Design the link between the hip and knee servos of a small walking robot's leg.

- Two parallel servo axes, 48 mm apart. At each one a servo horn lies on the link's outer face, with its arm along the line between the axes.
- Each horn has a 7 mm hub that passes through the link, and screws 6.75 mm either side of the axis. The screws are M2 × 6, put in from the servo's side. Their nuts start 1.2 mm beyond the outer face and are 1.6 mm thick.
- The servos' gear towers end 5.7 mm below the outer face.
- The foot pushes up with 2.1 N, as far as 45 mm out from the hip axis and 16 mm to one side of the link's mid-plane. It may also drag sideways with 1.7 N, 55 mm from the line between the axes.
- Used indoors; as light as is practical.
- 6,000 a year. Parts over 60 mm can't be moulded in the shop.

With a screw beyond each axis the link comes to 68 mm, too long for the presses, so it is laser cut from acrylic. The M2 × 6 screws leave 6 − 1.2 − 1.6 = 3.2 mm for the sheet, hence 3 mm.

Round each axis the link is 13.6 mm wide, which leaves 3.15 mm beside the 7.3 mm hub hole. Small noses, 6.4 mm wide, carry the end screws.

Between the eyes there is little to carry, so one long arc on each side narrows the link to 6.2 mm. At that waist the foot's lever is about 24 mm: 2.1 × 24 = 50 N mm on 19 mm³ gives 2.6 MPa. The 16 mm offset adds 34 N mm of twist and the drag 94 N mm, together about 9 MPa in shear. Both are low for acrylic. The arcs run tangent into the eyes, so there is no notch where the section changes.

CAD program (CadQuery, mm):

```python
"""Thigh."""

import math
import cadquery as cq

SHEET = 3  # all acrylic
M2_HOLE = 2.2
HORN_PITCH = 13.5
HUB_HOLE = 7.3
THIGH_L, THIGH_EYE_D, THIGH_WAIST, THIGH_NOSE_D, THIGH_BLEND = 48, 13.6, 6.2, 6.4, 1

eye, waist, half = THIGH_EYE_D / 2, THIGH_WAIST / 2, THIGH_L / 2
flank = (half ** 2 + waist ** 2 - eye ** 2) / (2 * (eye - waist))  # the arc that touches both eyes
reach = math.hypot(half, waist + flank)
touch_x, touch_y = half * eye / reach, (waist + flank) * eye / reach
neck = math.sqrt(eye ** 2 - THIGH_NOSE_D ** 2 / 4)

hubs = [(0, 0), (THIGH_L, 0)]
screws = [(x + s * HORN_PITCH / 2, 0) for x, _ in hubs for s in (-1, 1)]

noses = (
    cq.Workplane("XY")
    .pushPoints(hubs)
    .slot2D(HORN_PITCH + THIGH_NOSE_D, THIGH_NOSE_D)
    .extrude(SHEET)
)

thigh = (
    cq.Workplane("XY")
    .moveTo(touch_x, touch_y)
    .threePointArc((half, waist), (THIGH_L - touch_x, touch_y))
    .threePointArc((THIGH_L + eye, 0), (THIGH_L - touch_x, -touch_y))
    .threePointArc((half, -waist), (touch_x, -touch_y))
    .threePointArc((-eye, 0), (touch_x, touch_y))
    .close()
    .extrude(SHEET)
    .union(noses)
)

left_neck = cq.selectors.BoxSelector((-neck - 0.1, -eye, 0), (-neck + 0.1, eye, SHEET))
right_neck = cq.selectors.BoxSelector(
    (THIGH_L + neck - 0.1, -eye, 0), (THIGH_L + neck + 0.1, eye, SHEET)
)
thigh = thigh.edges("|Z").edges(left_neck + right_neck).fillet(THIGH_BLEND)

thigh = (
    thigh.faces(">Z").workplane(origin=(0, 0, 0))
    .pushPoints(hubs).hole(HUB_HOLE)
    .faces(">Z").workplane(origin=(0, 0, 0))
    .pushPoints(screws).hole(M2_HOLE)
)

result = thigh
```
